Two 50 ohm amplifiers are added into one 50 ohm output of 2,500 W at 60 MHz. In each branch of the combiner sits one inductor, which is this part.

- Reactance: 50 × √2 = 70.7 ohm at 60 MHz, with the board's tracks included. A technician must be able to trim it by hand.
- Current: about 6 A rms, with as little loss as possible. Air passes over it.
- It is soldered into a 1.6 mm board that lies on an earthed metal plate. The two 3.2 mm holes are offset from each other by 20 mm in one direction and 21 mm in the other. Under each hole the plate has a round pocket, 16 mm wide and 3 mm deep, that keeps the earthed metal away from the leg's live end.
- An earthed sheet lies 40 mm above the plate.
- Need: two per generator, 800 a year.

At 60 MHz, 70.7 ohm is 188 nH. A few open turns of thick wire give that without a core, and so without core loss.

I bend 3 mm copper wire to 3.5 turns of 10 mm mean radius and 6 mm pitch. Wheeler's formula gives about 160 nH for the turns, and the legs and tracks add the rest. The half turn puts the legs on opposite sides, 20 mm apart across the coil and 21 mm along it, as the holes ask.

The pitch leaves 3 mm of air between turns, so the technician can squeeze or spread them to trim the value. Silver plating lowers the loss, estimated at 2 W before the turns' effect on each other.

Legs of 19 mm from the coil's axis hold the turns 5.9 mm above the board and 9.5 mm below the sheet, because earthed metal close by would lower the inductance.

The part in CadQuery (millimetres):

```python
"""Combiner coil. Its axis is z, and +y points up from the board. The legs end at y = -19, level with the board's underside and the plate's top."""

import cadquery as cq

BACK = (0, 1, 0)
COIL_WIRE, COIL_R, COIL_PITCH, COIL_LEG = 3, 10, 6, 19
COMBINER_TURNS = 3.5
turns = COMBINER_TURNS

helix = cq.Wire.makeHelix(COIL_PITCH, turns * COIL_PITCH, COIL_R)
legs = [
    cq.Edge.makeLine(cq.Vector(x, -COIL_LEG, z), cq.Vector(x, 0, z))
    for x, z in ((COIL_R, 0), (-COIL_R, turns * COIL_PITCH))
]
path = cq.Wire.assembleEdges(helix.Edges() + legs)

coil = (
    cq.Workplane(cq.Plane(origin=(COIL_R, -COIL_LEG, 0), xDir=(1, 0, 0), normal=BACK))
    .circle(COIL_WIRE / 2)
    .sweep(path, transition="transformed")
)

result = coil
```
